A spraying drone carries each motor at the end of a tubular arm. Please design the tube; all positions run from its root end.

The root is bonded into a socket of 50.1 mm bore, 80 mm deep, with a level M5 cross bolt at 37.25 mm. The motor's axis is at 1,074 mm, and a 50 mm clamp grips the tube from 1,014 to 1,126 mm. A lamp closes the far end at 1,144 mm. Two power leads, a signal cable and an 8 mm hose run inside. The leads rise into the motor's housing through its 25 mm hole at 990 mm. A nylon bush lines that hole; its barb is 26 mm across, and it reaches 6 mm below the tube's top. At the motor's axis a spray stalk's 13.9 mm spigot enters from below. Water that gets in must get out.

Full thrust is 323 N upward at the motor. Mass costs flight time. The arm lives in rain and spray mist. Yearly need: 1,200 tubes.

The tube is a cantilever from the socket's mouth, 994 mm from the motor, so it has to carry 323 x 0.994 = 321 N m for little mass. I take drawn 7075-T6 tube, 50 mm outside with a 1.5 mm wall. Its section modulus is 2,690 mm³, which gives 119 MPa, about a quarter of its yield strength, and it weighs about 0.73 kg. At full thrust the motor rises about 22 mm. Ordinary drawn tube can be 0.1 mm or more over size and would then jam in the 50.1 mm socket, so I order the outside at 49.9 to 50.0 mm.

It is sawn to 1,144 mm and drilled in a jig, which keeps the holes in line with one another. The cross bolt's 5.2 mm holes lie level, where upward bending stresses the wall least. The lead hole on top is 27 mm, 2 mm wider than the housing's, so that it clears the bush's 26 mm barb; the bush keeps the leads off its thin edge. Bending there is only 323 x 0.084 = 27 N m. Below, a 14 mm hole takes the stalk's spigot, and a 4 mm drain lies under the lead hole. Once drilled, the tube is anodised against rain and spray mist.

The part in CadQuery (millimetres):

```python
"""Arm tube."""

import cadquery as cq

ROTOR_R = 1435  # rotor axes from the centre
PIVOT_R = 296
FORK_FACE = 46
NOSE_LAND = 2
TUBE_D, TUBE_WALL, TUBE_L = 50, 1.5, 1144
LOCK_PITCH = 2
LOCK_TURNS = 5
SEAT_FROM = 65
NUT_L = 40
NUT_X = FORK_FACE + NOSE_LAND
BOLT_X = NUT_X + NUT_L + LOCK_TURNS * LOCK_PITCH + 4.25  # the cross bolt, from the arm's hinge; the tube's root lies at SEAT_FROM
BOLT_HOLE = 5.2
LEAD_HOLE_X = -84
TUBE_HOLE_D = 27
STALK_HOLE_D = 14
DRAIN_D = 4
LAMP_Z = PIVOT_R + SEAT_FROM + TUBE_L - ROTOR_R  # the tube's end, from the rotor axis

TUBE_MOTOR = TUBE_L - LAMP_Z  # the rotor axis, from the tube's root

bolt_hole = (
    cq.Workplane("XZ")
    .center(BOLT_X - SEAT_FROM, 0)
    .circle(BOLT_HOLE / 2)
    .extrude(TUBE_D, both=True)
)
lead_hole = (
    cq.Workplane("XY")
    .center(TUBE_MOTOR + LEAD_HOLE_X, 0)
    .circle(TUBE_HOLE_D / 2)
    .extrude(TUBE_D)
)
stalk_hole = (
    cq.Workplane("XY")
    .center(TUBE_MOTOR, 0)
    .circle(STALK_HOLE_D / 2)
    .extrude(-TUBE_D)
)
drain = (
    cq.Workplane("XY")
    .center(TUBE_MOTOR + LEAD_HOLE_X, 0)
    .circle(DRAIN_D / 2)
    .extrude(-TUBE_D)
)

tube = (
    cq.Workplane("YZ")
    .circle(TUBE_D / 2)
    .circle(TUBE_D / 2 - TUBE_WALL)
    .extrude(TUBE_L)
    .cut(bolt_hole)
    .cut(lead_hole)
    .cut(stalk_hole)
    .cut(drain)
)

result = tube
```
